A gearmotor has to drive a bought robot wheel, and we need the piece between them: four per robot, 200 a year. Measure outward from the gearbox face, in mm.

The shaft is 4 in diameter with a flat (3.5 over it) from 4 to 12, where it ends. A fixed bracket ends at 3. The piece turns in a hole of 16 through the body's wall, from 3 to 7. The wheel has a hexagon socket, 6.7 across flats, from 18 to 26, then a 3.2 hole; an M3 x 16 screw through that hole, head seated at 35, must keep the wheel on.

Stall torque is 0.55 N m in both directions. The wheel's middle is at 23.5 and carries up to 48 N when a hand leans on the robot. Trainees take wheels off often, and the motor is fitted from inside with your piece already on it.

It must pass a 16 mm hole, grip a small D shaft and fill a hexagon socket. Sawn 6061 hexagon bar, 12 mm across flats, is turned from both ends and passes with room all round. Aluminium holds a thread for the wheel's screw, which a plastic would soon lose when wheels come off often.

The piece is 22 mm long. Its 4 mm bore is 8 mm deep, so the shaft's end stops it 1 mm clear of the bracket without measuring. An M3 set screw, 4.5 mm from the inner end, bears on the flat.

The outer 11 mm are milled to a hexagon 6.6 mm across flats, 0.1 mm under the socket, with the corners turned to 7.4 mm. At stall the stub sees about 10 MPa (550 N mm on 54 mm³), and 14 in bending (48 N x 8.5 mm on 30 mm³), so the hole through its middle does no harm. That hole is threaded M3 and takes 7 mm of the wheel's screw.

CAD program (build123d, mm):

```python
"""Wheel coupler. Origin on the axis in its inner end, 4 outward of the gearbox face; z points outward, to the wheel."""

import math
from build123d import *

WHEEL_HEX = 6.7
COUPLER_AF = 12
COUPLER_L = 22
COUPLER_X = 97  # its inner end, from the robot's middle
COUPLER_STUB = (WHEEL_HEX - 0.1, 7.4, 11)  # for the wheel's hexagon: across flats, over the corners, length
COUPLER_SET = 4.5  # set screw from its inner end
MOTOR_SHAFT = (4, 3.5, 12)  # diameter, over the flat, length
BRACKET_T = 3
BRACKET_X = 96  # outer face, from the robot's middle
MOTOR_X = BRACKET_X - BRACKET_T
COUPLER_BORE = MOTOR_X + MOTOR_SHAFT[2] - COUPLER_X  # the shaft's end stops the coupler 1 off the bracket
DOWN = (Align.CENTER, Align.CENTER, Align.MAX)
Y = Vector(0, 1, 0)
Z = Vector(0, 0, 1)


def facing(point, way, x_dir=None):
    """A place at point whose z axis looks along way."""
    return Location(Plane(Vector(point), x_dir=x_dir, z_dir=Vector(way)))


def bores(points, way, d, depth, lead=0.0):
    """Flat-bottomed holes into the face that looks along way, with a lead-in."""
    with Locations(*[facing(p, way) for p in points]):
        Cylinder(d / 2, depth, align=DOWN, mode=Mode.SUBTRACT)
        if lead:
            Cone(d / 2, d / 2 + lead, lead, align=DOWN, mode=Mode.SUBTRACT)


corner, (flats, over, long) = COUPLER_AF / math.sqrt(3), COUPLER_STUB
collar, r = COUPLER_L - long, over / 2
with BuildPart() as coupler:
    with BuildSketch(Plane.XZ):
        Polygon((0, 0), (corner - 1, 0), (corner + 1, 2), (corner + 1, collar - 2), (corner - 1, collar), (r, collar), (r, COUPLER_L - 0.8), (r - 0.8, COUPLER_L), (0, COUPLER_L), align=None)
    revolve(axis=Axis.Z)
    with BuildSketch():
        RegularPolygon(COUPLER_AF / 2, 6, major_radius=False)
    extrude(amount=COUPLER_L, mode=Mode.INTERSECT)
    with BuildSketch(Plane.XY.offset(collar)):
        Circle(corner)
        RegularPolygon(flats / 2, 6, major_radius=False, mode=Mode.SUBTRACT)
    extrude(amount=long, mode=Mode.SUBTRACT)
    bores([(0, 0, 0)], -Z, MOTOR_SHAFT[0], COUPLER_BORE, 0.3)
    bores([(0, 0, COUPLER_L)], Z, 3, COUPLER_L)
    bores([(0, COUPLER_AF / 2, COUPLER_SET)], Y, 3, COUPLER_AF / 2)

result = coupler.part
```
